This arm carries the left driven wheel, as seen from ahead, of an indoor delivery robot and swings 5° each way. Measure x outward from the robot's centre plane, and y rearward and z up from the wheel's axis at rest. The arm turns on a 12.7 mm pin at y −155, z −38.5, in two flanged bushes (16 outside, 10 long, flange 1.5), between faces at x 1.25 and 57.7. A hub motor with four M6 holes on a 36 mm square seats at x 129; its leads leave through the centre. Round an upright 12.7 mm post at x 112, y 50, a 34 mm spring presses down with 88 N at z 9, and 25.4 mm rubber stops end the travel. The 165 mm tyre, centred at x 162, bears 150 N at rest and thrusts with up to 145 N. The battery reaches x 82 between y −80 and 80; the tyre begins at x 139.5. Ahead of it a caster swivels about x 135, y −172 and sweeps a radius of 65 mm. We need 3,000 a year.

Motor and pin are far apart across the robot, so the arm runs straight beside the battery and cranks inward by 50° ahead of it. At 3,000 a year that shape suits die casting in A380.

Two walls, 4.5 mm thick at the parting, are tied by 4 mm zigzag ribs. The voids run right through, so both die halves form them. Thrust bends the arm beside the wheel by 145 N × 46.5 mm = 6.7 N m. Over 20.5 mm between the walls that is about 10 MPa beside the lead hole. The arm is 24 mm high and passes between the motor's screw heads, which leave 26.

The barrel is 53 mm long: 145 N × 133 mm over 43 mm between bush centres gives 450 N, and with half the thrust the worse bush takes about 520 N. The wheel's load, at right angles to that, makes it some 630 N, or 5 MPa. The tail is a fork, open to the rear, because its seat shifts about 8 mm along the robot over the whole swing. Its 18 mm gap leaves 2.65 mm each side of the post. Only motor pad, screw seats, holes and barrel are machined.

CAD program (FreeCAD, mm):

```python
"""Wheel carrier left. It lies at -x, with the wheel's axis at y = z = 0, and is drawn turned 14 degrees about that axis, so that -y leads to the pivot.
AXLE_Z, PIVOT_Z and FORK_Z are heights above the floor."""

import math
import FreeCAD as App
import Part
from FreeCAD import Vector

FAR = 300  # larger than the part
SIDES = (1, -1)
O = Vector(0, 0, 0)
X = Vector(1, 0, 0)
Y = Vector(0, 1, 0)
Z = Vector(0, 0, 1)
CLEAR = {3: 3.4, 4: 4.5, 5: 5.5, 6: 6.6, 8: 9}
WHEEL_D = 165
AXLE_Z, HUB_PATTERN, HUB_FACE_X = WHEEL_D / 2, 36, 129  # hub motor flange: four M6 on a 36 square
BUSH_D = 16
BUSH_FLANGE = 1.5
PIVOT_Y = -155
PIVOT_Z = 44
CARRIER_L, CARRIER_SLOPE = math.hypot(PIVOT_Y, AXLE_Z - PIVOT_Z), math.degrees(math.atan2(AXLE_Z - PIVOT_Z, -PIVOT_Y))
CARRIER_W, CARRIER_H, CARRIER_WALL, CARRIER_RIB, CARRIER_BAY = 25, 24, 4.5, 4, 21
KNEE, KNEE_ANGLE = Vector(HUB_FACE_X - 1 - CARRIER_W / 2, -76, 0), 50  # here the arm turns in, between battery and caster
HUB_PAD, HUB_PAD_T, SPOT_FACE, LEAD_HOLE = 50, 6, 11.113, 15.5
THRUST_WASHER = (24, 13, 2.5)  # ISO 7089, size 12
BARREL_D, BARREL_X = 25, (THRUST_WASHER[2] / 2 + BUSH_FLANGE + 0.1, 56)
DIE_DRAFT, CORE_DRAFT, CAST_STOCK = 1.5, 3, 0.4
GUIDE_X = 112
FORK_Z, FORK_W, FORK_T, FORK_GAP, FORK_ROOT, FORK_END = AXLE_Z + 9, 32, 6, 18, 46, 70


def tan(degrees):
    return math.tan(math.radians(degrees))


def grid(dx, dy, x=0, y=0):
    """The four corners of a rectangle dx by dy about x, y."""
    return [(x + sx * dx / 2, y + sy * dy / 2) for sx in SIDES for sy in SIDES]


def outline(corners, z=0, inset=0):
    """A closed wire at height z, from counterclockwise corners (point, radius), moved inward by the inset."""
    bends = []
    for i, (point, radius) in enumerate(corners):
        u = (point - corners[i - 1][0]).normalize()
        v = (corners[(i + 1) % len(corners)][0] - point).normalize()
        turn = (u.x * v.y - u.y * v.x) / (1 + u.dot(v))  # tangent of half the angle
        mitre = Vector(-u.y - v.y, u.x + v.x, 0) * (1 / (1 + u.dot(v)))
        corner = point + mitre * inset + Z * z
        r = math.copysign(radius, turn) - inset if radius else 0  # negative in a hollow corner
        start, end = corner - u * (r * turn), corner + v * (r * turn)
        middle = corner + mitre * (r * (1 - 1 / mitre.Length))
        if bends and (bends[-1][2] - start).Length < 1e-6:
            bends[-1] = (bends[-1][0], start, end)  # two quarters make one half round
        else:
            bends.append((start, middle, end))
    edges = []
    for i, (start, middle, end) in enumerate(bends):
        if (end - start).Length > 1e-6:
            edges.append(Part.Arc(start, middle, end).toShape())
        edges.append(Part.makeLine(end, bends[(i + 1) % len(bends)][0]))
    return Part.Wire(edges)


def drafted(corners, height, draft):
    """A solid upward from z = 0, narrowing by the draft."""
    return Part.makeLoft([outline(corners), outline(corners, height, height * tan(draft))], True, True)


def prism(points, way):
    """A polygon extruded that way."""
    return Part.Face(Part.makePolygon(points + points[:1])).extrude(way)


def both_halves(half):
    """A half above the parting, joined to its mirror image."""
    return half.fuse(half.mirror(O, Z))


HUB_HOLES = grid(HUB_PATTERN, HUB_PATTERN)


def on_arm(along, aside):
    """A point of the carrier's plan: so far from the knee toward the wheel, or toward the pivot if negative, and outward of the arm's middle."""
    if along == 0:
        return KNEE + Vector(aside, -aside * tan(KNEE_ANGLE / 2), 0)
    return KNEE + App.Rotation(Z, 0 if along > 0 else -KNEE_ANGLE).multVec(Vector(aside, along, 0))


def carrier_sections():
    """The carrier at the parting: the cranked arm, the voids between its zigzag ribs, and the forked tail."""
    half, tail = CARRIER_W / 2, HUB_PAD / 2 + 2

    def strip(inset, end_y):
        points = []
        for s in SIDES:
            aside = s * (inset - half)
            foot = (end_y - KNEE.y) / math.cos(math.radians(KNEE_ANGLE)) + aside * tan(KNEE_ANGLE)
            points += [on_arm(along, aside) for along in (tail - inset - KNEE.y, 0, foot)[::s]]
        return points

    top_in, knee_in, foot_in, foot_out, knee_out, top_out = strip(0, -CARRIER_L)
    end_x = BARREL_X[0] + 3
    end_in = knee_in + (foot_in - knee_in) * ((end_x - knee_in.x) / (foot_in.x - knee_in.x))
    arm = [(top_in, 4), (knee_in, 4), (end_in, 0), (Vector(end_x, -CARRIER_L, 0), 0), (foot_out, 0), (knee_out, 4), (top_out, 4)]

    nodes = [on_arm(k * CARRIER_BAY, (half - 3) * (1 if k % 2 else -1)) for k in range(-4, 4)]
    ribs = []
    for a, b in zip(nodes, nodes[1:]):
        side = Z.cross(b - a).normalize() * (CARRIER_RIB / 2)
        ribs.append(Part.Face(Part.makePolygon([a - side, b - side, b + side, a + side, a - side])))
    inside = strip(CARRIER_WALL, BARREL_D / 4 - CARRIER_L)
    voids = []
    for face in Part.Face(Part.makePolygon(inside + inside[:1])).cut(ribs).Faces:
        c = face.CenterOfMass
        points = sorted([v.Point for v in face.Vertexes], key=lambda p: math.atan2(p.y - c.y, p.x - c.x))
        voids.append([(p, 1.5) for p in points])

    root = FORK_ROOT - FORK_GAP / 2
    fork = [
        (Vector(KNEE.x + half - 1, tail - 4, 0), 0),
        (Vector(GUIDE_X + FORK_W / 2, root, 0), 0),
        (Vector(GUIDE_X + FORK_W / 2, FORK_END, 0), 2),
        (Vector(GUIDE_X + FORK_GAP / 2, FORK_END, 0), 2),
        (Vector(GUIDE_X + FORK_GAP / 2, root, 0), FORK_GAP / 2),
        (Vector(GUIDE_X - FORK_GAP / 2, root, 0), FORK_GAP / 2),
        (Vector(GUIDE_X - FORK_GAP / 2, FORK_END, 0), 2),
        (Vector(GUIDE_X - FORK_W / 2, FORK_END, 0), 2),
        (Vector(GUIDE_X - FORK_W / 2, root, 0), 0),
        (Vector(KNEE.x - half + 1, tail - 4, 0), 0),
    ]
    return arm, voids, fork


def hub_pad():
    """The upper half of the hub motor's pad, faced at HUB_FACE_X."""
    half = HUB_PAD / 2
    draft = half * tan(DIE_DRAFT)
    pad = HUB_PAD_T + 2 * CAST_STOCK + HUB_PAD * tan(DIE_DRAFT)
    x = HUB_FACE_X - HUB_PAD_T / 2 - pad / 2
    front = prism([Vector(x, -half, 0), Vector(x, half, 0), Vector(x, half - draft, half), Vector(x, draft - half, half)], X * (HUB_FACE_X - x))
    top = [e for e in front.Edges if abs(e.CenterOfMass.z - half) < 0.01 and e.BoundBox.YLength < 0.01]
    front = front.makeFillet(6, top)
    side = prism([Vector(x, -half - 1, 0), Vector(HUB_FACE_X, -half - 1, 0), Vector(HUB_FACE_X, -half - 1, half), Vector(x + draft, -half - 1, half)], Y * (HUB_PAD + 2))
    return front.common(side)


def make_wheel_carrier_right():
    """A trailing arm. Its barrel is reamed H7 for the bushes, and its forked tail straddles the spring's post with 2.6 to each side."""
    arm, voids, fork = carrier_sections()
    depth, barrel = CARRIER_H / 2, BARREL_X[1] - BARREL_X[0]
    seat = Part.makeBox(FAR, FAR, FORK_T, Vector(-FAR / 2, -FAR / 2, FORK_Z - AXLE_Z - FORK_T))
    seat.rotate(O, X, -CARRIER_SLOPE)
    tail = both_halves(drafted(fork, CARRIER_H, DIE_DRAFT)).common(seat)

    half = drafted(arm, depth, DIE_DRAFT).cut([drafted(void, depth, -CORE_DRAFT) for void in voids])
    part = both_halves(half.fuse(hub_pad()))
    barrel_end = Vector(BARREL_X[0], -CARRIER_L, 0)
    part = part.fuse([tail, Part.makeCylinder(BARREL_D / 2, barrel, barrel_end, X)])
    part = part.cut(Part.makeCylinder(BUSH_D / 2, barrel, barrel_end, X)).removeSplitter()
    rims = [e for e in part.Edges if isinstance(e.Curve, Part.Circle) and abs(e.Curve.Radius - BUSH_D / 2) < 0.01]
    part = part.makeChamfer(0.5, rims)

    holes = [Part.makeCylinder(LEAD_HOLE / 2, CARRIER_W + 2, Vector(HUB_FACE_X, 0, 0), -X)]
    for y, z in HUB_HOLES:
        place = Vector(HUB_FACE_X - HUB_PAD_T, y, z)
        holes.append(Part.makeCylinder(CLEAR[6] / 2, HUB_PAD_T, place, X))
        holes.append(Part.makeCylinder(SPOT_FACE / 2, 2, place, -X))
    return part.cut(holes).removeSplitter()


shape = make_wheel_carrier_right()

result = shape.mirror(O, X)
Part.show(result)
```
